A clear cast acrylic tube, 230 mm outside and nominally 206 mm inside, is the pressure hull of an underwater vehicle. Each end needs a permanent ring that gives a removable flat cap a good face to seal on. Two are needed a year.
- The tube's bore is uneven, as cast.
- The cap is 240 mm across and carries two face O-rings, in grooves that cover radii 99 to 109 mm.
- Six M4 screws and two 4 mm dowels locate the cap on a 228 mm circle: screws every 60 degrees from 30 degrees, dowels at 0 and 180.
- An electronics rack with 193.4 mm discs slides through, and its last disc rests in one ring.
- 0.49 MPa outside at depth; up to 0.1 MPa inside.
- No leak path through any hole.

An uneven bore rules out a ring seal on the tube, so the flange is bonded in and the only opening joint is on machined metal. It is turned from 6061-T6 hollow bar and anodised.

The spigot is drawn at 204 mm, for a 1 mm bond line in a 206 mm bore, and is 30 mm long. The cast bore varies, so measure it first and turn the spigot 2 mm under it. At 0.1 MPa inside, 3.3 kN on 19,200 mm² of bond is 0.17 MPa of shear. Water pressure outside only presses the 14 mm lip onto the tube's end.

The 194 mm bore leaves the rack discs 0.3 mm all round. A 12 mm taper at the spigot's end lifts a disc that arrives up to 4.3 mm low. One that lies on the tube's floor is 6.3 mm low, and must first be raised 2 mm by hand. The sealing face is plain from 98 to 112 mm radius, so both O-rings run on unbroken metal.

The M4 holes lie outside the rings and are blind: 9.5 mm of thread, with 1.4 mm of lip left under the drill's point. The dowel seats are reamed to 3.98 mm for a press fit.

CAD program (build123d, mm):

```python
"""Seal flange."""

import math
from functools import cache
from build123d import *

PITCH = {2: 0.4, 3: 0.5, 4: 0.7, 5: 0.8, 6: 1, 10: 1.5, 12: 1.25, 16: 1.5}
DRILL_POINT = 118
LEAD_IN = 0.5
TUBE_D = 230
TUBE_WALL = 12
FLANGE_D, FLANGE_LIP, SPIGOT_L, FLANGE_BORE = 240, 14, 30, 194
TUBE_BORE = TUBE_D - 2 * TUBE_WALL
BOND_LINE, RACK_LEAD = 1, (12, 4)  # the rack's lead-in at the spigot's end: length, rise
SPIGOT_D = TUBE_BORE - 2 * BOND_LINE
CAP_SCREW_PCD = 228
CAP_SCREWS = 6
DOWEL_D = 4
DOWEL_SEAT = (3.98, 8)
BOTTOM = (Align.CENTER, Align.CENTER, Align.MIN)
X, Y, Z = Vector(1, 0, 0), Vector(0, 1, 0), Vector(0, 0, 1)


def seat(origin, way, across=None):
    """A place whose z axis points along way."""
    return Plane(origin, x_dir=across or (Y if abs(Vector(way).X) > 0.9 else X), z_dir=way).location


def polar(radius, angles):
    return [(radius * math.cos(math.radians(a)), radius * math.sin(math.radians(a))) for a in angles]


def ring_of(pcd, count, start):
    return polar(pcd / 2, [start + k * 360 / count for k in range(count)])


def drill_depth(size, depth):
    """How deep the full core hole of a blind thread goes."""
    return depth + 3 * PITCH[size]


def drilled(table):
    """Clearance holes (mouth, way in, diameter, depth) in the open part."""
    for mouth, way, d, depth in table:
        with Locations(seat(mouth, way)):
            Cylinder(d / 2, depth, align=BOTTOM, mode=Mode.SUBTRACT)


def core_hole(mouth, way, d, floor):
    """A blind hole that ends in the drill's point, in the open part."""
    drilled([(mouth, way, d, floor)])
    with Locations(seat(Vector(mouth) + Vector(way) * floor, way)):
        Cone(d / 2, 0, d / 2 / math.tan(math.radians(DRILL_POINT / 2)), align=BOTTOM, mode=Mode.SUBTRACT)


def tapped(table):
    """Threads (mouth, way in, size, depth, blind) in the open part; a blind one ends in its core hole."""
    for mouth, way, size, depth, blind in table:
        drilled([(mouth, way, size, depth)])
        if blind:
            core_hole(mouth, way, size - PITCH[size], drill_depth(size, depth))


def reamed(table):
    """Blind pin seats (mouth, way in, diameter, core hole's diameter, its depth) in the open part."""
    for mouth, way, d, core, floor in table:
        drilled([(mouth, way, d, floor - 0.5)])
        core_hole(mouth, way, core, floor)


def turned(profile):
    """Revolves (radius, z) points about z into the open part."""
    with BuildSketch(Plane.XZ) as section:
        Polygon(*profile, align=None)
    revolve(section.sketch, Axis.Z)


FLANGE_L = FLANGE_LIP + SPIGOT_L
CAP_SCREW_POINTS = ring_of(CAP_SCREW_PCD, CAP_SCREWS, 30)
DOWEL_POINTS = ring_of(CAP_SCREW_PCD, 2, 0)
FLANGE_TAPS = [((x, y, 0), Z, 4, 9.5, True) for x, y in CAP_SCREW_POINTS]
FLANGE_REAMS = [((x, y, 0), Z, DOWEL_SEAT[0], DOWEL_D - 0.2, DOWEL_SEAT[1] + 1) for x, y in DOWEL_POINTS]


@cache
def make_seal_flange():
    lip, spigot, bore, c = FLANGE_D / 2, SPIGOT_D / 2, FLANGE_BORE / 2, LEAD_IN
    with BuildPart() as part:
        turned([(bore + 2 * c, 0), (lip - c, 0), (lip, c), (lip, FLANGE_LIP - c), (lip - c, FLANGE_LIP), (spigot, FLANGE_LIP), (spigot, FLANGE_L - c),
                (spigot - c, FLANGE_L), (bore + RACK_LEAD[1], FLANGE_L), (bore, FLANGE_L - RACK_LEAD[0]), (bore, 2 * c)])
        tapped(FLANGE_TAPS)
        reamed(FLANGE_REAMS)
    return part.part


result = make_seal_flange()
```
